Drive wheel for a rubber track on a small indoor robot. Datum: the gearbox's front face, outward positive, in mm.

- Shaft: 3 across, 2.5 over its flat, 10 long.
- The gearbox sits in a 15 x 13 housing, its corners rounded to a radius of 1.7, that ends at 1.5. Two screw heads, 3.2 across and 9 apart, rise to 2.8.
- Supports: the frame's face is at −13.7; an outer plate at 12.9 has a 6 bore, 3 deep.
- Belt: 29 wide, from −12.8 to 16.2, inner face at radius 12.7. It has 42 teeth, 13 pitches in each run between axles 70 apart. Teeth are 1.2 high, 2.5 wide at the root and 1.7 at the tip, in two rows with a 2.8 groove centred at 3.7.
- Loads: 0.06 N m at stall, 7 N from belt tension.
- Must run without lubrication among pet hair.
- 100,000 a year.

Forty-two teeth less two runs of 13 leave 16 pitches round the two half-wraps, so the wheel has 16 gaps. I mould it in acetal, which slides dry in the outer plate and holds small teeth well.

The wheel is hollow from both ends, with a 1.6 mm web. The inner hollow, 19.8 mm at its mouth, swallows the gearbox housing. A slim 5.2 mm hub passes between the motor's screw heads and slides onto the shaft with a D bore 0.15 mm oversize.

The other end of the hub is a 5.8 mm journal that runs in the outer plate. The belt's pull is thus shared between plate and gearbox.

Between the two rows of gaps, a 2.2 mm ring is left uncut. It runs in the belt's groove with 0.3 mm a side and keeps the track from walking off. The mould parts there, and the ring's edge takes the gate.

CAD program (CadQuery, mm):

```python
"""Sprocket, about the x axis, outward positive; the gearbox's front face lies at x = MOTOR_X, 33.5."""

import math
import cadquery as cq

SIDES = (1, -1)
DRAFT = 1
WALL = 1.6
SLIP = 0.15
LEAD_IN, ROOT_R = 0.3, 0.6  # chamfer at a bore's mouth, radius in a hollow's corner
WHEEL_TEETH = 16
TOOTH_H = 1.2
TOOTH_W = (2.5, 1.7)
BELT_R = 12.7
GUIDE_X, GUIDE_W, WHEEL_BAND, WHEEL_X, RIM_R = 37.2, 2.2, 6.7, (20.9, 46.1), 9.9
WEB_X = 37.2
WHEEL_HUB = 6
MOTOR_X = 33.5
MOTOR_SEAT = 1.5
N20_SHAFT = 3
N20_FLAT = 2.5
N20_SHAFT_L = 10


def slope(degrees):
    return math.tan(math.radians(degrees))


def turned(*profile):
    """A solid turned about the x axis, from (x, radius) points."""
    return cq.Workplane("XY").polyline(profile).close().revolve(360, (0, 0, 0), (1, 0, 0))


def tooth_gap(side, play=0.15):
    """The gap under the axle that takes a tooth of the belt, on one side of the guide ring."""
    root, tip = (w / 2 + play for w in TOOTH_W)
    out = root + 0.4 * (root - tip) / TOOTH_H
    top = TOOTH_H + play / 2 - BELT_R
    return (
        cq.Workplane("YZ", origin=(GUIDE_X + side * GUIDE_W / 2, 0, 0))
        .polyline([(-out, -BELT_R - 0.4), (out, -BELT_R - 0.4), (tip, top), (-tip, top)])
        .close()
        .extrude(side * (WHEEL_BAND + 1))
    )


def wheel_rim():
    """The wheel without its hub, about the x axis: toothed drum, guide ring and web."""
    x0, x1 = WHEEL_X
    root, tip, band = BELT_R - TOOTH_H - 0.1, BELT_R - 0.02, GUIDE_W / 2 + WHEEL_BAND
    web = (WEB_X, WEB_X + WALL)
    rim = turned(
        (web[0], 0),
        (web[0], RIM_R - (web[0] - x0) * slope(DRAFT)),
        (x0, RIM_R),
        (x0, root - (GUIDE_X - band - x0) * slope(DRAFT)),
        (GUIDE_X - band, root),
        (GUIDE_X - band, tip),
        (GUIDE_X + band, tip),
        (GUIDE_X + band, root),
        (x1, root - (x1 - GUIDE_X - band) * slope(10 * DRAFT)),
        (x1, RIM_R),
        (web[1], RIM_R - (x1 - web[1]) * slope(DRAFT)),
        (web[1], 0),
    )
    # the corners where the hollows meet the web
    rim = rim.edges(cq.selectors.BoxSelector((web[0] - 0.1, -1, -1), (web[1] + 0.1, 1, 1))).fillet(ROOT_R)
    for side in SIDES:
        gap = tooth_gap(side)
        for k in range(WHEEL_TEETH):
            rim = rim.cut(gap.rotate((0, 0, 0), (1, 0, 0), k * 360 / WHEEL_TEETH))
    return rim


start, end = MOTOR_X + MOTOR_SEAT + 0.2, MOTOR_X + N20_SHAFT_L
hub_r, pivot_r, boss_r = WHEEL_HUB / 2 + 0.3, WHEEL_HUB / 2 - 0.1, WHEEL_HUB / 2 - 0.4
hub_x, pivot_x = WHEEL_X[1], WHEEL_X[1] + 3

hub = turned(
    (start, 0),
    (start, boss_r),  # between the motor's screws
    (WEB_X + 1, boss_r),
    (WEB_X + 1, hub_r + (hub_x - WEB_X - 1) * slope(DRAFT)),
    (hub_x, hub_r),
    (hub_x, pivot_r),  # runs in the outer plate
    (pivot_x - 0.3, pivot_r),
    (pivot_x, pivot_r - 0.3),
    (pivot_x, 0),
)

# the D-shaped bore for the motor's shaft
bore_r = (N20_SHAFT + SLIP) / 2
flat = N20_FLAT - (N20_SHAFT - SLIP) / 2
half_flat = math.sqrt(bore_r**2 - flat**2)
bore = (
    cq.Workplane("YZ", origin=(start, 0, 0))
    .moveTo(-half_flat, flat)
    .threePointArc((0, -bore_r), (half_flat, flat))
    .close()
    .extrude(end - start - 0.4)
)

# the chamfer at the mouth of the bore
lead_in = turned(
    (start, 0),
    (start, N20_SHAFT / 2 + LEAD_IN),
    (start + 2 * LEAD_IN, N20_SHAFT / 2 - LEAD_IN),
    (start + 2 * LEAD_IN, 0),
)

# the round hole beyond the shaft's end
relief_r = (N20_SHAFT + 0.3) / 2
relief = turned(
    (end - 0.4, 0),
    (end - 0.4, relief_r),
    (end + 7.6, relief_r + 8 * slope(DRAFT)),
    (end + 7.6, 0),
)

result = wheel_rim().union(hub).cut(bore).cut(lead_in).cut(relief)
```
